In a small pneumatic press, a pivot block stands on this tool while a pin is pressed into it from above. Heights count from the bolster's top face.

- The bolster has a 20 mm reamed bore on the press axis, through its 20 mm thickness, and four M8 threads on a 68 mm circle round it.
- The block stands on a spigot 32 mm across and 8 mm long, and is 38 mm high in all when finished.
- The punch's lowest position is 80 mm.
- The force is 2,182 N at the highest air pressure.
- Blocks are dropped in by hand, about 600 a day, and must lift out freely.
- 12 anvils a year, exchangeable when the work changes.

Working back from the punch, the block's foot must stand at 80 − 38 = 42 mm. With an 8 mm spigot, that puts the anvil's top at 50 mm with a 32.1 mm cup, 8 mm deep. The cup is bored, as a reamer's lead would leave the wall unfinished at the floor, and its mouth is chamfered so that the spigot finds it.

The cup is 32.1 mm across, measured after hardening. At 32.00 mm, the spigot's own size, a block would have no play and could jam. With 0.1 mm of play it drops in and lifts out freely. It stands at most 0.05 mm off the cup's axis and, as the anvil's own spigot can sit 0.02 mm off in the bolster, 0.07 mm off the press axis.

The load is mild, 2,182 N / 804 mm² = 2.7 MPa on the cup's floor. Wear from 600 blocks a day is what counts, so the anvil is turned from 42CrMo4 and its working end is induction hardened to 56 HRC and ground.

A 19.96 mm spigot centres it in the bolster, and a 90 × 10 mm flange takes four M8 screws, so it changes without resetting. The body is 50 mm across with a 1.2 mm root radius. That ends 1.3 mm short of the screw heads.

CAD program (CadQuery, mm):

```python
"""Anvil."""

import cadquery as cq

CLEARANCE = {4: 4.5, 5: 5.5, 6: 6.6, 8: 9, 10: 11, 12: 13.5}
LEAD_IN = 0.5

FLANGE_D, FLANGE_T, FLANGE_BOLTS_D = 90, 10, 68
SPIGOT_D, SPIGOT_L, SPIGOT_PLAY = 20, 8, 0.04
ANVIL_D = 50
ANVIL_H = 50
ANVIL_CUP = (32.1, 8)  # 0.1 of play round the block's spigot, measured after hardening
TOOL_ROOT = 1.2

cup_d, cup_depth = ANVIL_CUP
cup_sink = round(cup_d) + 2 * LEAD_IN

# The flange, the body and the spigot, with a lead-in on each outside corner
piece = (
    cq.Workplane("XY")
    .circle(FLANGE_D / 2)
    .extrude(FLANGE_T)
    .faces("<Z or >Z")
    .edges()
    .chamfer(LEAD_IN)
    .faces(">Z")
    .workplane()
    .circle(ANVIL_D / 2)
    .extrude(ANVIL_H - FLANGE_T)
    .faces(">Z")
    .edges()
    .chamfer(LEAD_IN)
    .faces("<Z")
    .workplane()
    .circle((SPIGOT_D - SPIGOT_PLAY) / 2)
    .extrude(SPIGOT_L)
    .faces("<Z")
    .edges()
    .chamfer(LEAD_IN)
)

# The root of the body on the flange
piece = (
    piece.edges("%CIRCLE")
    .filter(lambda e: abs(e.radius() - ANVIL_D / 2) < 1e-3 and abs(e.Center().z - FLANGE_T) < 1e-3)
    .fillet(TOOL_ROOT)
)

# The cup and its 90 degree mouth
piece = (
    piece.faces(">Z")
    .workplane()
    .hole(cup_d, cup_depth)
    .faces(">Z")
    .edges(cq.selectors.RadiusNthSelector(0))
    .chamfer((cup_sink - cup_d) / 2)
)

# The flange's bolt holes
piece = (
    piece.copyWorkplane(cq.Workplane("XY", origin=(0, 0, FLANGE_T)))
    .polarArray(FLANGE_BOLTS_D / 2, 45, 360, 4)
    .hole(CLEARANCE[8], FLANGE_T)
)

result = piece
```
